Each of the two battery sockets on an indoor UPS battery tower hangs behind the rear panel on a bracket of its own, which must withstand 70 N when a plug is pushed home into the cabinet. Taking the socket's centre line at the panel's inside face as datum, the housing is 16 mm wide and 32 mm high, reaches 39.5 mm in, and has two 3.4 mm holes across its width, 13.5 and 32.5 mm in at mid-height; the panel has two 4.5 mm holes 22 mm to one side, 12 mm above and below, whose screws come from outside, and its vents begin 37 mm to that side. One socket has these panel holes on its left and the other on its right, and 4,000 brackets a year should fit either.

The plug pushes the socket away from the panel, so only the two panel screws hold the bracket back and its foot bends at their line. That line is 22 mm from the socket's middle. With the holes taken off, 36 mm of the 44 mm width is left there, and 2 mm sheet sees 70 × 22 / (36 × 2²/6) = 64 MPa. Sheet of 1.5 mm would see 114 MPa, which leaves little margin in a soft steel.

The shape is a plain angle: a 40 mm leg along the side of the housing and a 24 mm foot on the panel, which ends 5 mm short of the vents. It is the same above and below its middle, so turned over it fits the other socket.

At 4,000 a year it comes from a progressive die, in galvanised strip that needs no paint. The die also draws and taps two M3 collars in the leg and two M4 in the foot, so there are no loose nuts. Free corners are rounded to 3 mm, as wires pass them.

CAD program (CadQuery, mm):

```python
"""Socket bracket. The origin lies on the panel's inside face at the socket's mid-height, but at the housing's side, 8 mm from its centre line; x runs along the foot, away from the socket, and -y into the cabinet."""

import cadquery as cq

SIDES = (-1, 1)
DEPTH = 590
FASCIA_DEPTH = 26
SKIN = 1
FRAME = 1.5
FIT = 0.3  # gap between the rear panel and the sheet cover that wraps round it
BACK = DEPTH - FASCIA_DEPTH
REAR = BACK - SKIN - FIT  # outer face of the rear panel
REAR_IN = REAR - FRAME
COLLAR = 1.3  # height of an extruded, tapped hole
CORNER = 3  # radius of blank corners that a hand or a wire meets
SOCKET_PROUD = 7
SOCKET_T = 16
SOCKET_HOLES = (22, 41)
SOCKET_Y = REAR + SOCKET_PROUD
SOCKET_BRACKET, SOCKET_BRACKET_SCREW, SOCKET_BRACKET_T = (24, 44, 40), (22, 12), 2


def tap(body, d, points, plane, t=FRAME):
    """Extruded, tapped holes; the collar stands on the far face."""
    sheet = cq.Workplane(plane).pushPoints(points)
    collars = sheet.circle((d + t) / 2).extrude(t + COLLAR)
    holes = cq.Workplane(plane).pushPoints(points).circle(d / 2).extrude(t + COLLAR)
    return body.union(collars).cut(holes)


(foot, width, leg), t = SOCKET_BRACKET, SOCKET_BRACKET_T
bracket = (
    cq.Workplane("XY")
    .moveTo(foot, 0)
    .lineTo(2 * t, 0)
    .tangentArcPoint((0, -2 * t), relative=False)
    .lineTo(0, -leg)
    .lineTo(t, -leg)
    .lineTo(t, -2 * t)
    .tangentArcPoint((2 * t, -t), relative=False)
    .lineTo(foot, -t)
    .close()
    .extrude(width / 2, both=True)
    .edges("(|Y and >X) or (|X and <Y)")
    .fillet(CORNER)
)
bracket = tap(bracket, 4, [(SOCKET_BRACKET_SCREW[0] - SOCKET_T / 2, s * SOCKET_BRACKET_SCREW[1]) for s in SIDES], "XZ", t)
bracket = tap(bracket, 3, [(SOCKET_Y - REAR_IN - y, 0) for y in SOCKET_HOLES], "YZ", t)

result = bracket
```
